A winch rope leaves its frame between two sheaves. This part holds them and limits a swinging rope guide. Two a year, outdoors.

Datum: top of the supporting bridge; x away from the frame, y forward.
- Bridge: M5 threads at x = -9 and 4, y = ±49.
- Posts: 10 mm, at (17, -20) and (0, 22), also held by a roof whose underside is at 56.
- Sheaves: 43 across, between heights 42 and 54. The 5 mm rope runs at 47 and arrives from the frame's side.
- Guide arm: turns on the rear post from height 38 up. It is 18 wide, centred 20 to the left of the post as seen along the arm. It must swing from straight out, 125° towards the rear, and stop at both ends.
- Load: 1,680 N on the rear post, at 45° inward and rearward.

The sheaves sit well above the bridge, so the body is a shallow tray on two feet 32 mm high, milled from one 6061-T6 bar. One piece keeps the post seats true to the feet; both are reamed in one set-up.

The tray's floor is 6 mm thick and ends just under the arm. It holds the posts' lower ends and the roof holds the upper ones, so neither post is a cantilever.

Two pillars carry the roof. Their inner faces are cut along the arm's sides at 0° and 125°, so they serve as its stops and no pins are needed. The side towards the frame stays open for the rope, and the pillars clear the front sheave by at least 0.5 mm.

Four long M5 screws run through roof, pillars and feet into the bridge. The load's inward share tips the body with 1,680 × 0.7 × 0.047 = 55 N m. The rear foot takes 71% of that, or at most 2.1 kN on its outer screw, 19 mm from the foot's inner edge.

The model, in build123d:

```python
"""Fairlead body. z = 0 is the tray's underside, 32 above the top of the bridge."""

from math import cos, radians, sin
from build123d import *

CLEAR = {3: 3.4, 4: 4.5, 5: 5.5, 6: 6.6, 8: 9.0, 10: 11.0}
LEAD_IN = 0.5
FAIR_H = 30
FAIR_L = 110
FAIR_FLOOR = 6
FAIR_BACK = 15
FAIR_NOSE = 46
FAIR_SCREWS = [(x, y) for x in (-9, 4) for y in (-49, 49)]
FOOT_W, FOOT_L, FOOT_H = 26, 14, 32
ROOF_T = 6
SHEAVE_R = 20
SHEAVE_Y = 22
SHEAVE_D = 43
POST_D = 10
SWING = 125
SWING_X = 17
ARM_W = 18
DOWN = (Align.CENTER, Align.CENTER, Align.MAX)


def on(z, points):
    return [Location((x, y, z)) for x, y in points]


def drilled(places, d, depth):
    with Locations(*places):
        Cylinder(d / 2, depth, align=DOWN, mode=Mode.SUBTRACT)


def bored(places, d, depth):
    """A seat with its lead-in."""
    drilled(places, d, depth)
    with Locations(*places):
        Cone(d / 2 - LEAD_IN, d / 2 + LEAD_IN, 2 * LEAD_IN, align=DOWN, mode=Mode.SUBTRACT)


POSTS = [(SWING_X, -SHEAVE_R), (0, SHEAVE_Y)]


def fairlead_outline():
    with BuildSketch(mode=Mode.PRIVATE) as outline:
        with Locations((FAIR_NOSE, 0)):
            Rectangle(FAIR_NOSE + FAIR_BACK, FAIR_L, align=(Align.MAX, Align.CENTER))
        chamfer(outline.vertices().group_by(Axis.X)[-1], 12)
        fillet(outline.vertices().group_by(Axis.X)[0], 3)
    return outline.sketch


wall, inner = SHEAVE_Y + SHEAVE_D / 2 + 0.5, SHEAVE_R - ARM_W / 2
stop = lambda y: SWING_X + (inner + (y + SHEAVE_R) * -cos(radians(SWING))) / sin(radians(SWING))
with BuildPart() as body:
    extrude(fairlead_outline(), amount=FAIR_H - ROOF_T)
    with BuildSketch():
        with Locations(*[(FOOT_W / 2 - FAIR_BACK, s * (FAIR_L - FOOT_L) / 2) for s in (-1, 1)]):
            RectangleRounded(FOOT_W, FOOT_L, 3)
    extrude(amount=-FOOT_H)
    with BuildSketch(Plane.XY.offset(FAIR_FLOOR)) as room:
        Polygon((-FAIR_L, -wall), (stop(-wall), -wall), (stop(-FAIR_L), -FAIR_L), (FAIR_L, -FAIR_L), (FAIR_L, ARM_W / 2), (SHEAVE_D / 2 + 1, ARM_W / 2),
                (SHEAVE_D / 2 + 1, wall), (-FAIR_L, wall), align=None)
        fillet(room.vertices().group_by(Axis.Y)[-1].sort_by(Axis.X)[-1], 8)
    extrude(amount=FAIR_H, mode=Mode.SUBTRACT)
    drilled(on(FAIR_H, FAIR_SCREWS), CLEAR[5], FAIR_H + FOOT_H)
    bored(on(FAIR_FLOOR, POSTS), POST_D, FAIR_FLOOR)

result = body.part
```
